Background: the end pole of a solar module's cell circuit lies near a corner and has to be brought to the middle, behind another live bus.

Datum: the centre of the lead-out at the middle; x runs toward the corner, z backward from the cells' backs.

- At x = 0, an 8 mm wide, 0.2 mm thick lead-out is soldered on from behind.
- The end bus begins at x = 291 mm; it is 6 mm wide, with its back at z = 0.2 mm.
- The other bus lies between, up to x = 265 mm. An insulating strip covers it, with its back at z = 0.8 mm.
- The strip has a window from x = 286 to 304 mm for soldering, 10 mm wide with fully round ends.
- The backsheet lies at z = 1.5 mm; encapsulant must cover ribbon and lead-out.
- Carry 9.4 A continuously, -40 to 85 °C.

Quantity: 600,000 a year.

Thickness is the scarce room here. Between strip and backsheet there is 0.7 mm, and the lead-out takes 0.2 mm. A 0.2 mm ribbon leaves 0.3 mm of encapsulant over the pair.

The section then comes from width: 8 mm gives 1.6 mm², or 5.9 A/mm². Over 303 mm that is 3.3 mΩ and 0.3 W. The width also matches the lead-out, so the two overlap on a full 8 x 8 mm square.

The ribbon runs flat on the strip past the live bus, then steps down 0.6 mm inside the window and lies on the first 8 mm of the end bus. The step is sloped at 20° with 0.5 mm radii, so that it forms easily and leaves no sharp fold toward the backsheet. Tinned ETP copper from a spool needs only forming and cutting, and solders at both ends without further preparation.

CAD program (build123d, mm):

```python
"""Cross ribbon. From the end bus (the short one), behind the other bus, to the lead-out.

The origin and z are the brief's; the brief's x, toward the corner, is y here.
"""

from math import radians, tan
from build123d import *

COLUMNS = 6
COLUMN_PITCH = 160
BUS_T = 0.4
STEP_ANGLE, RIBBON_R = 20, 0.5  # where a ribbon steps from one layer to the next
SHORT_BUS = 134
LEAD_W, LEAD_T = 8, 0.2  # lead-outs and cross ribbons
OUTER_X = 42
STRIP_T = 0.1
REAR_T = 0.7
COLUMN_X = [(c - (COLUMNS - 1) / 2) * COLUMN_PITCH for c in range(COLUMNS)]
CROSS_X = COLUMN_X[-1] - SHORT_BUS / 2 + LEAD_W / 2  # where a cross ribbon lies on its short bus


def step(y, z0, z1):
    run = abs(z1 - z0) / tan(radians(STEP_ANGLE))
    return [(y - run / 2, z0), (y + run / 2, z1)]


ON_BUS, ON_STRIP = (BUS_T + LEAD_T) / 2, REAR_T + STRIP_T + LEAD_T / 2
CROSS_PATH = [(-LEAD_W / 2, ON_STRIP), *step(CROSS_X - OUTER_X - LEAD_W / 2 - 1, ON_STRIP, ON_BUS), (CROSS_X - OUTER_X + LEAD_W / 2, ON_BUS)]
path = CROSS_PATH
width = LEAD_W
thickness = LEAD_T

with BuildPart() as formed:
    with BuildLine(Plane.YZ):
        FilletPolyline(path, radius=RIBBON_R)
    with BuildSketch(Plane((0, *path[0]), x_dir=(1, 0, 0), z_dir=(0, 1, 0))):
        Rectangle(width, thickness)
    sweep()

result = formed.part
```
